A black air intake fills a window in the right flank of a red toy car, ahead of the rear wheel. It is decoration, but it must not come loose under a child's fingernail.

The body is ABS with a wall of 1.5 mm. Measure x to the right from the car's middle, y rearward from the rear axle and z up from the floor. The window's corners, in (x, z), are (38, 19.3), (42.4, 18.4), (42.6, 35.6), (41.4, 39.4) and (38.3, 39.4), and its edges run straight along y. The wall's outer face passes through x = 45, y = -49, z = 16. It moves back by 0.48 mm per mm of height and by 0.55 mm per mm outward.

The piece is fitted from the front. The visible face should lie a little below the body's surface. One per car makes 200,000 a year.

Black ABS gives the colour without masking or paint, and it bonds well to the ABS body. The piece is glued in by its edge.

It is a plate with the window's outline, 0.05 mm smaller all round for the glue. It follows the slope of the wall and lies 0.7 mm behind the surface, measured along y. The plate is 1.6 mm thick in that direction. The sloping wall measures about 1.8 mm there at mid-height, so some 1.1 mm of edge is glued.

Three bars, 0.9 mm high, stand 0.5 mm out of the plate near the top and suggest a grille. They stay below the body's surface, where fingers don't catch them.

The mould gate would leave a mark on the face or foul the glued edge. So a small pad, 1.8 mm across, stands on the hidden back and takes it.

The model, in build123d:

```python
"""Intake right. Here x runs to the car's left, so the piece lies at negative x; y and z are the brief's."""

import cmath
import math
from functools import cache
from build123d import *

DRAFT = 0.8
GLUE = 0.05


def pair(c):
    return (c.real, c.imag)


def point(axis, u, v, level):
    """(u, v) is (y, z), (x, z) or (x, y) on the plane across that axis; a level is a number or a sloping plane."""
    w = level(u, v) if callable(level) else level
    return Vector({"x": (w, u, v), "y": (u, w, v), "z": (u, v, w)}[axis])


def inset(corners, by):
    """The outline moved inward. A corner is (u, v) or (u, v, radius)."""
    ring = [complex(*c[:2]) for c in corners]
    hand = math.copysign(1, sum((a.conjugate() * b).imag for a, b in zip(ring, ring[1:] + ring[:1])))
    moved = []
    for k, c in enumerate(corners):
        into, out = ring[k] - ring[k - 1], ring[(k + 1) % len(ring)] - ring[k]
        into, out = into / abs(into), out / abs(out)
        bend = into.conjugate() * out
        place = pair(ring[k] + 1j * hand * by * (into + out) / (1 + bend.real))
        moved.append((*place, max(c[2] - by * math.copysign(1, hand * bend.imag), 0.1)) if len(c) > 2 else place)
    return moved


def outline(axis, corners, level):
    """A closed sketch of lines and rounded corners."""
    ring, turns = [complex(*c[:2]) for c in corners], []
    for k, c in enumerate(corners):
        if len(c) == 2:
            turns.append([ring[k]])
            continue
        back, on = ((p - ring[k]) / abs(p - ring[k]) for p in (ring[k - 1], ring[(k + 1) % len(ring)]))
        half = abs(cmath.phase(on / back)) / 2
        reach, crown = c[2] / math.tan(half), c[2] / math.sin(half) - c[2]
        turns.append([ring[k] + back * reach, ring[k] + (back + on) / abs(back + on) * crown, ring[k] + on * reach])
    turns = [[point(axis, *pair(p), level) for p in turn] for turn in turns]
    edges = []
    for turn, following in zip(turns, turns[1:] + turns[:1]):
        edges += [Edge.make_three_point_arc(*turn)] if len(turn) > 1 else []
        edges.append(Edge.make_line(turn[-1], following[0]))
    return Wire(edges)


def between(first, second):
    """The solid ruled between two sketches of the same corners."""
    sides = []
    for a, b in zip(first.order_edges(), second.order_edges()):
        p, q, r, s = a @ 0, a @ 1, b @ 1, b @ 0
        flat = a.geom_type == GeomType.LINE and abs((q - p).cross(s - p).normalized().dot(r - p)) < 1e-7
        sides.append(Face(Wire.make_polygon([p, q, r, s])) if flat else Face.make_surface_from_curves(a, b))
    return Solid(Shell([Face(first), Face(second), *sides])).fix()


def pad(axis, corners, start, end, draft=DRAFT, bevel=None):
    """The sketch extruded from start to end, where it is smaller by its draft or by a bevel."""
    if bevel is None:
        bevel = max((point(axis, *c[:2], end) - point(axis, *c[:2], start)).length for c in corners) * math.tan(math.radians(draft))
    if not bevel and not callable(start) and not callable(end):
        return Solid.extrude(Face(outline(axis, corners, start)), point(axis, 0, 0, end - start))
    return between(outline(axis, corners, start), outline(axis, inset(corners, bevel), end))


def rect(u0, u1, v0, v1, *radius):
    return [(u0, v0, *radius), (u1, v0, *radius), (u1, v1, *radius), (u0, v1, *radius)]


def post(axis, at, d, start, end, draft=DRAFT):
    """A round boss, d across at start; without draft, a pin or a hole."""
    place, long = Plane(point(axis, *at, start), z_dir=point(axis, 0, 0, end - start)), abs(end - start)
    if not draft:
        return Solid.make_cylinder(d / 2, long, place)
    return Solid.make_cone(d / 2, d / 2 - long * math.tan(math.radians(draft)), long, place)


INTAKE_LEAN, INTAKE_YAW, INTAKE_AT = 0.48, 0.55, (45.0, -49.0, 16.0)
INTAKE_WINDOW = [(38, 19.3), (42.4, 18.4), (42.6, 35.6), (41.4, 39.4), (38.3, 39.4)]  # (x, z)
INTAKE_GATE = (40.0, -37.3, 37.4)


def intake_face(x, z):
    return INTAKE_AT[1] + INTAKE_LEAN * (z - INTAKE_AT[2]) + INTAKE_YAW * (x - INTAKE_AT[0])


def behind_intake(depth):
    return lambda x, z: intake_face(x, z) + depth


@cache
def make_intake_left():
    with BuildPart() as intake:
        add(pad("y", inset(INTAKE_WINDOW, GLUE), behind_intake(0.7), behind_intake(2.3), bevel=0))
        add([pad("y", rect(38.7, 41.4, z - 0.45, z + 0.45), behind_intake(0.8), behind_intake(0.2), bevel=0.2) for z in (34.8, 36.3, 37.8)])
        # the gate's pad on its back, so that the glued edge stays clean
        x, y, z = INTAKE_GATE
        add(post("y", (x, z), 1.8, intake_face(x, z) + 1.5, y))
    return intake.part


left = make_intake_left()

with BuildPart() as right:
    add(mirror(left, Plane.YZ, mode=Mode.PRIVATE))

result = right.part
```
